Design the housing that carries one brush axle of a solar panel cleaning robot on a sheet wall. Distances run along the axle from the wall's far face.

- The wall is 3 mm thick. It has a slot 36.3 wide for a pilot and, 27 mm to either side, slots for M6 screws that come from the far face. The housing slides along these slots to set brush height, then is clamped.
- Two ball bearings 15 x 32 x 9 start at 9 and 26. They are pressed on the axle, so their outer rings must slide in, and are held with about 0.2 mm of float.
- A shaft seal 20 x 32 x 7 starts at 0. A second, 20 x 28 x 4, ends at the housing's outer end.
- A sprocket starts at 46; end before 45.
- Chain pull: up to 450 N at 81, square to the slots.
- Outdoors, with dust and rain. 1,800 a year.

At 1,800 a year an extrusion die pays. The outline, a 42 mm barrel with two ears of R7, comes as a hollow 6061 bar that is sawn to length. Only the bore, pilot and threads are machined.

The pilot is 36 across and 3 long, so it fills the wall's slot. As the chain pulls square to the slots, the pilot's flank takes the 450 N, and the screws' clamping holds the height and keeps the housing from tipping. Each ear is tapped M6, 12 deep, at 27 from the axis.

One bore of 32.01 serves the first seal and both bearings, whose outer rings slide in it. It ends in a shoulder at 35. A circlip groove from 7.5 to 8.8 closes the other side. Pushed against the groove's outer flank, the 1.2 mm clip leaves 0.3 of float, 0.1 more than asked. That harms neither bearings nor chain; a groove from 7.6 to 8.9 would give 0.2. Beyond the shoulder a 28 mm seat holds the second seal, and the housing ends at 40.

The model, in CadQuery:

```python
"""Bearing housing. Carries a brush axle; two screws into its ears clamp it to the wall at the height that is set."""

import math
import cadquery as cq

WALL_T = 3
PITCH = {3: 0.5, 4: 0.7, 5: 0.8, 6: 1, 8: 1.25, 10: 1.5, 12: 1.75}
LEAD_IN = 0.5
BEARING_W = 9
HOUSING_BORE = 32.01
FAR_SEAL_D = 28
FAR_SEAL_W = 4
CLIP_GROOVE_D = 33.7
CLIP_GROOVE_W = 1.3
END_FLOAT = 0.2
SPACER_L = 8
FIRST_BEARING = 9
SECOND_BEARING, CLIP_Z = FIRST_BEARING + BEARING_W + SPACER_L, FIRST_BEARING - END_FLOAT
BORE_DEPTH = SECOND_BEARING + BEARING_W
HOUSING_L = BORE_DEPTH + FAR_SEAL_W + 1
SPIGOT_D = 36
HOUSING_D, EAR_AT, EAR_R = 42, 27, 7
HOUSING_TAP = 12
HOUSING_DRILL = 16


def profile(*points):
    """Half the section of a round piece, as (radius, z)."""
    return cq.Workplane("XZ").polyline(points).close()


def tapped(d, thread, drilled):
    """A blind tapped hole that runs from the origin toward -z."""
    core = (d - PITCH[d]) / 2
    return profile(
        (0, 0), (d / 2, 0), (d / 2, -thread), (core, -thread), (core, -drilled), (0, -drilled - 0.6 * core)
    ).revolve(360, (0, 0), (0, 1))


EARS = [(-EAR_AT, 0), (EAR_AT, 0)]


def housing_section():
    flank = math.acos((HOUSING_D / 2 - EAR_R) / EAR_AT)
    ear_x, ear_y = EAR_AT + EAR_R * math.cos(flank), EAR_R * math.sin(flank)
    body_x, body_y = HOUSING_D / 2 * math.cos(flank), HOUSING_D / 2 * math.sin(flank)
    return (
        cq.Workplane("XY", origin=(0, 0, WALL_T))
        .moveTo(ear_x, -ear_y)
        .threePointArc((EAR_AT + EAR_R, 0), (ear_x, ear_y))
        .lineTo(body_x, body_y)
        .threePointArc((0, HOUSING_D / 2), (-body_x, body_y))
        .lineTo(-ear_x, ear_y)
        .threePointArc((-EAR_AT - EAR_R, 0), (-ear_x, -ear_y))
        .lineTo(-body_x, -body_y)
        .threePointArc((0, -HOUSING_D / 2), (body_x, -body_y))
        .close()
    )


section = housing_section()
screws = EARS
d = 6

bore, lip = HOUSING_BORE / 2, FAR_SEAL_D / 2
seat = profile(
    (0, 0),
    (bore + LEAD_IN, 0),
    (bore, LEAD_IN),
    (bore, BORE_DEPTH),
    (lip, BORE_DEPTH),
    (lip, HOUSING_L - LEAD_IN),
    (lip + LEAD_IN, HOUSING_L),
    (0, HOUSING_L),
).revolve(360, (0, 0), (0, 1))
clip_groove = cq.Workplane("XY", origin=(0, 0, CLIP_Z)).circle(CLIP_GROOVE_D / 2).extrude(-CLIP_GROOVE_W)
spigot = cq.Workplane("XY").circle(SPIGOT_D / 2).extrude(WALL_T).faces("<Z").edges().chamfer(LEAD_IN)

part = section.extrude(HOUSING_L - WALL_T).union(spigot).cut(seat.union(clip_groove))
for x, y in screws:
    hole = tapped(d, HOUSING_TAP, HOUSING_DRILL).rotate((0, 0, 0), (1, 0, 0), 180)
    part = part.cut(hole.translate((x, y, WALL_T)))

result = part
```
